- Covers a live solder lug under a terminal housing once the joint has been inspected. One per pole, 36,000 a year.
- Datum: u outward from the rail's face, h up from its top edge. Poles repeat every 8 mm.
- Lug: 3.9 mm wide, u 7.5 to 12.5, h -14.3 to -13.1. It hangs on a tail 2.4 mm wide at u 3.1 to 4.3.
- Housing above: front edge at u 22, h -8.7. A ledge inside has its top at h -9.85, u 14.7 to 17.5, and stops 1.3 mm short of the open side. The housing's underside over the lug is at h -10.2; its closed side wall, 1.5 mm thick, ends at h -11.9.
- Below: a flat cheek at h -21, with ribs rising to h -19.2 near the rail.
- Clearance between neighbouring poles: 6.1 mm.
- Fitted from the front by hand; flame-retardant.

Two jobs: close the front, and part each lug from the next. At 8 mm pitch the lugs are only 4.1 mm apart in air.

I mould it in flame-retardant PA6, in a two-plate mould. The front is a hollow wedge 7.9 mm wide with 1.2 mm walls and one closed side of 1.6 mm, down to h -20.5, just above the cheek.

From one side a fin 0.9 mm thick runs back to u 1.3, past the tail. Its top, at h -10.8, overlaps the next housing's side wall by 1.1 mm. With the pieces centred, the shortest way from tail to tail is then 1.1 + 0.9 + 1.1 + 1.5 + 2.1 = 6.7 mm. Its lower edge rises to h -18.8 toward the rail, to clear the ribs.

A clip holds the cover on the ledge. It is 0.7 mm thick, about 6.4 mm long, and its barb drops 0.4 mm behind the ledge. Strain is 1.5 x 0.7 x 0.4 / 6.4² = 1%, which is easy for PA6.

The part in build123d (millimetres):

```python
"""Lug cover. Drawn where it sits on a housing."""

from build123d import *

DRAFT = 0.6  # degrees, on the deep walls of the mouldings
POLE_PITCH = 8
SIDE_WALL = END_PLATE_T = 1.5
FRONT_U = 22
SEAM_H = -8.7
UNDER_H = -12
POCKET_PLAY = 0.2
SKIRT = [(13.6, UNDER_H), (19, -20.5), (FRONT_U, -20.5)]
COVER_PLAY, COVER_WALL = 0.05, 1.2
FIN_T, FIN_U, FIN_H = 0.9, 1.3, (-18.8, -10.8)
CATCH_U, CATCH_H, CATCH_PLAY = (14.7, 17.5), -9.85, 0.25  # a ledge in the housing
CLIP_T, CLIP_BARB, CLIP_NOSE = 0.7, 0.4, 1.1
OPEN_SIDE = Plane((POLE_PITCH / 2, 0, 0), x_dir=(0, -1, 0), z_dir=(-1, 0, 0))  # a housing's (u, h) plane
POCKET_DEPTH = POLE_PITCH - SIDE_WALL


def polygon(*points, mode=Mode.ADD):
    return Polygon(*points, align=None, mode=mode)


def cover_pockets():
    # the slot that frees the clip, and the coring
    top, front = CATCH_H + CATCH_PLAY, FRONT_U - COVER_WALL
    with BuildPart() as pockets:
        with BuildSketch(OPEN_SIDE.offset(COVER_PLAY)) as plan:
            polygon(*SKIRT, (FRONT_U, top - 1))
            offset(amount=-COVER_WALL)
            fillet(plan.vertices(), 0.4)
            polygon((CATCH_U[0] - CATCH_PLAY, top - 1), (front, top - 1), (front, top), (CATCH_U[0] - CATCH_PLAY, top))
        extrude(amount=POCKET_DEPTH - POCKET_PLAY, taper=DRAFT)
    return pockets.part


side, under = OPEN_SIDE.offset(COVER_PLAY), CATCH_H + CATCH_PLAY
nose, barb = CATCH_U[0] - CATCH_PLAY - CLIP_NOSE, CATCH_H - CLIP_BARB
with BuildPart() as cover:
    with BuildSketch(side):
        polygon(*SKIRT, (FRONT_U, SEAM_H))
    extrude(amount=POLE_PITCH - 2 * COVER_PLAY, taper=DRAFT)
    with BuildSketch(side):
        polygon((FIN_U, FIN_H[0]), SKIRT[1], (SKIRT[1][0], FIN_H[1]), (FIN_U, FIN_H[1]))
    extrude(amount=FIN_T)
    with BuildSketch(side):
        polygon((nose, under + CLIP_T), (nose, under + 0.2), (nose + 0.8, barb), (FRONT_U - 0.5, barb), (FRONT_U - 0.5, under + CLIP_T))
    extrude(amount=POCKET_DEPTH - POCKET_PLAY, taper=DRAFT)
    add(cover_pockets(), mode=Mode.SUBTRACT)

result = cover.part
```
